- Turned with a flat screwdriver, this part swings a small clamp plate behind a rail's lip, then draws it up tight.
- Heights are from the mounting panel, on the part's own axis.
- Plastic body: 4.3 mm bore from 6.6 to 9.5 mm, head seat at 9.5 mm. Above it a well 7.2 mm wide opens at 15 mm. The live contact above starts at 23 mm and needs 10 mm of separation.
- Plate: 1.8 mm thick, tapped M4, lying from 0.5 to 2.3 mm when loose. It rises up to 0.8 mm and must never come off.
- A coil spring with a 4.3 mm bore surrounds the part between plate and body.
- Nothing may project below the panel plane.
- Tightening torque is 1 Nm, about 830 N of pull. It must stay tight in an indoor switchboard.
- Yearly need: 100,000.

This is in effect an M4 screw that can't be lost. Cold heading with a rolled thread suits 100,000 a year, and soft C10C steel lets the tail be peened after the plate is on. Zinc protects it indoors.

The head is 6.8 mm across, 0.2 mm clear of the well all round. On the plastic it bears on 21.8 mm²: 830 / 21.8 = 38 MPa. At 2.4 mm high its top lies at 11.9 mm, about 11 mm below the live contact. The head takes 87 mm³ of metal, or 6.9 mm of 4 mm wire, which is easy to upset. The slot is 1.2 mm wide and 1.2 mm deep.

The peened tail is 5 mm across and 0.5 mm high, so it retains the M4 plate and ends level with the panel. A locking patch on the thread drags the plate round at first and later keeps the setting.

CAD program (build123d, mm):

```python
"""Latch pin. Origin level with the top of the open plate."""

from build123d import *

DRAFT = 1
FLOOR_Z = 4
LIP_SLOT = 1.7
CATCH_Z = FLOOR_Z - LIP_SLOT
PLATE_T = 1.8
PIN_D = 4
RIVET_D = 5
RIVET_H = 0.5
HEAD_D, HEAD_H, HEAD_EDGE, HEAD_Z, DRIVER_SLOT = 6.8, 2.4, 0.3, 9.5, (1.2, 1.2)
ON_BASE = (Align.CENTER, Align.CENTER, Align.MIN)


def drafted(outline, z0, z1, draft=DRAFT):
    """An outline at z0 that narrows toward z1."""
    with BuildPart() as part:
        with BuildSketch(Plane.XY.offset(z0)):
            add(outline)
        extrude(amount=z1 - z0, taper=draft)
    return part.part


def peg(x, y, d, z0, z1, draft=DRAFT):
    with BuildSketch() as outline, Locations((x, y)):
        Circle(d / 2)
    return drafted(outline.sketch, z0, z1, draft)


peened = True

shank = HEAD_Z - CATCH_Z
with BuildPart() as pin:
    add(peg(0, 0, PIN_D, -PLATE_T, shank, 0))
    with Locations((0, 0, shank)):
        Cylinder(HEAD_D / 2, HEAD_H, align=ON_BASE)
    chamfer(pin.edges().sort_by(Axis.Z)[-1], HEAD_EDGE)
    with Locations((0, 0, shank + HEAD_H)):
        Box(HEAD_D, DRIVER_SLOT[0], 2 * DRIVER_SLOT[1], mode=Mode.SUBTRACT)
    tail = RIVET_D if peened else PIN_D
    add(peg(0, 0, tail, -PLATE_T, -PLATE_T - RIVET_H * (RIVET_D / tail)**2, 0))
    fillet(pin.edges().sort_by(Axis.Z)[0], HEAD_EDGE)

result = pin.part
```
